A pinion on a robot carriage pulls itself along this toothed bar. Three of them lie end to end on a 3 m track.

Datum: the pitch line, x away from the pinion.
- Pinion: module 2, 20°, straight teeth, 26 wide. Its middle runs 9.8 above the rack's seat.
- Force: 2 kN peak along the track, at up to 1 m/s.
- Seat: a ground strip from x 13 to 33. A ground fence stands at x 37.6.
- Fixing: eight M6 threads in the seat at x 24, 125 apart, symmetrical about each rack's middle. The racks' middles are 999 apart.
- The pinion must run over the joints without a jolt, and the pitch there must be adjustable.
- Room: 26 above the seat.
- Greased, in dusty air. 180 a year.

Tooth strength comes first. At 2 kN on one tooth, 19.6 wide, the root stress is 2,000 / (19.6 × 2 × 0.48) = about 106 MPa. C45 takes that, and its teeth can be induction-hardened against wear.

The height of 19.6 puts the rack's middle level with the pinion's. The bar reaches from the tooth tips to the fence, 39.6 in all, so the fence sets it parallel to the track. Underside and back are ground for that, before the teeth are cut.

Each length is 159 pitches, 999 mm, less 0.6. Both ends lie in the middle of a tooth gap, so no tooth is split, and the 0.6 lets a gauge set the pitch across the joint.

Eight 6.6 holes take the screws. Their counterbores, 11 wide and 7 deep, sink the heads below the top, and 12.6 of steel stays under them.

The part in CadQuery (millimetres):

```python
"""Rack. x = 0 is the pitch line, and z = 0 is half its height, 9.8 above the seat; the teeth point to -x, and each end lies in the middle of a gap."""

import math
import cadquery as cq

MODULE = 2
PRESSURE = 20
RACK_TEETH = 159
TOOTH_PITCH = math.pi * MODULE
RACK_L, RACK_W, RACK_H, RACK_X, RACK_SCREW_X = RACK_TEETH * TOOTH_PITCH, 39.6, 19.6, 94, 118  # RACK_X (the pitch line) and RACK_SCREW_X count from the middle of the track
RACK_GAP = 0.6  # between two lengths, so that the pitch across their joint can be set with a gauge
RACK_HOLE_YS = tuple(125 * (k - 3.5) for k in range(8))
CLEAR = {3: 3.4, 4: 4.5, 5: 5.5, 6: 6.6, 8: 9, 10: 11, 12: 13.5, 16: 16.5}

FLANK = math.tan(math.radians(PRESSURE))

root = 1.25 * MODULE
back = RACK_W - MODULE
end = (RACK_L - RACK_GAP) / 2

teeth = []
for k in range(RACK_TEETH):
    y = (k - (RACK_TEETH - 1) / 2) * TOOTH_PITCH
    for x, s in ((root, -1), (-MODULE, -1), (-MODULE, 1), (root, 1)):
        teeth.append((x, y + s * (TOOTH_PITCH / 4 + x * FLANK)))

rack = (
    cq.Workplane("XY")
    .polyline([(back, -end), (root, -end), *teeth, (root, end), (back, end)])
    .close()
    .extrude(RACK_H / 2, both=True)
)

rack = (
    rack.copyWorkplane(cq.Workplane("XY", origin=(0, 0, RACK_H / 2)))
    .pushPoints([(RACK_SCREW_X - RACK_X, y) for y in RACK_HOLE_YS])
    .cboreHole(CLEAR[6], 11, 7)
)

result = rack
```
